The servo's horn needs a splined shaft, fixed for good in the top of a hardened steel output gear. Heights count from the upper end of the gear's journal.

The journal is 4.99 mm in diameter and, with a 0.2 mm collar at its foot, runs down 2.6 mm inside a ball bearing that must not be tightened. Below it comes the gear's wheel, 3 mm thick and 6.96 mm across the tooth roots. The gear's socket will be cut to suit your shaft, but must leave a floor in the wheel.

The case's outer face is at +0.7 mm, with a 5.3 mm hole. Horns have 21 teeth, 4.9 mm over the tips and 4.25 mm at the roots; they need at least 3 mm of spline outside the case and an M2 screw. The 5 mm bearing is lowered over the spline.

Load: 0.45 N m, with 45 N sideways at +2.4 mm. Our finest gear hob is module 0.3. We need 100,000 a year.

Twenty-one teeth on 4.9 mm are near module 0.22, finer than the hobs. The shaft is therefore sawn from brass rod drawn with the spline on it, then turned. The spline is 4.1 mm long, 3.4 mm of it outside the case.

Below it a 4.2 mm shank goes into the gear. Its upper 2 mm are round, 4.01 mm, for a press of only 0.01 mm, because the journal wall around it is just 0.5 mm thick and would swell into the bearing. The lower 2.2 mm are milled to a hexagon, 3.45 mm across flats, which takes the torque where the wheel surrounds it. Shear there is 450 / (0.98 x 1.99³) = 58 MPa, which C360 carries.

The M2 thread is 3.5 mm deep, and its drill stops 0.1 mm into the shank, so the loaded section stays solid. Chamfers of 0.35 mm lead the horn on and the shank in.

The model, in build123d:

```python
"""Output shaft. Here z counts up from the bottom face of the servo's case; the journal's upper end, the brief's zero, is at SPLINE_Z, 33.8 mm."""

import math
from build123d import *

HEIGHT = 34.5
SPLINE_TEETH, SPLINE_D, SPLINE_ROOT_D, SPLINE_LAND = 21, 4.9, 4.25, 0.14
SPLINE_OUT = 3.4
SPLINE_CHAMFER = 0.35
SPLINE_Z, SPLINE_TOP = HEIGHT - 0.7, HEIGHT + SPLINE_OUT
HORN_THREAD_D, HORN_SINK_D = 2, 2.3  # M2 horn screw
HORN_THREAD_L = 3.5
HORN_DRILL_D = 1.6
HORN_DRILL_L = 4.2
SHANK_D = 4.0
SHANK_L = 4.2
SHANK_PRESS = 0.01
SHANK_ROUND_L = 2.0
HEX_AF = 3.4
HEX_PRESS = 0.05
DOWN = (Align.CENTER, Align.CENTER, Align.MAX)


def level(z):
    return Plane.XY.offset(z)


def polar(r, angle):
    return r * math.cos(angle), r * math.sin(angle)


def spline_corners():
    """The horn spline's serrations, with a land on each tip and in each root."""
    pitch, land = 2 * math.pi / SPLINE_TEETH, SPLINE_LAND / SPLINE_D
    return [polar(d / 2, (k + half) * pitch + side * land) for k in range(SPLINE_TEETH) for half, d in ((0, SPLINE_D), (0.5, SPLINE_ROOT_D)) for side in (-1, 1)]


# Cut from drawn spline rod and pressed into the output gear, since no hob is fine enough for the spline
tip = SPLINE_D / 2
with BuildPart() as shaft:
    with BuildSketch(level(SPLINE_Z)):
        Polygon(*spline_corners(), align=None)
    extrude(amount=SPLINE_TOP - SPLINE_Z)
    with BuildSketch(Plane.XZ):
        Polygon((tip - SPLINE_CHAMFER, SPLINE_TOP), (tip + SPLINE_CHAMFER, SPLINE_TOP - 2 * SPLINE_CHAMFER), (tip + SPLINE_CHAMFER, SPLINE_TOP), align=None)
    revolve(axis=Axis.Z, mode=Mode.SUBTRACT)
    # Shank, nearly as thick as the spline's root: round in the journal, and a hexagon where the wheel surrounds it
    with Locations((0, 0, SPLINE_Z)):
        Cylinder((SHANK_D + SHANK_PRESS) / 2, SHANK_L, align=DOWN)
    chamfer(shaft.edges().group_by(Axis.Z)[0], SPLINE_CHAMFER)
    with BuildSketch(level(SPLINE_Z - SHANK_L)):
        Circle(tip)
        RegularPolygon((HEX_AF + HEX_PRESS) / 2, 6, major_radius=False, mode=Mode.SUBTRACT)
    extrude(amount=SHANK_L - SHANK_ROUND_L, mode=Mode.SUBTRACT)
    # Tapped hole for the horn screw
    with Locations((0, 0, SPLINE_TOP)):
        CounterSinkHole(HORN_THREAD_D / 2, HORN_SINK_D / 2, HORN_THREAD_L, 90)
        Hole(HORN_DRILL_D / 2, HORN_DRILL_L)

result = shaft.part
```
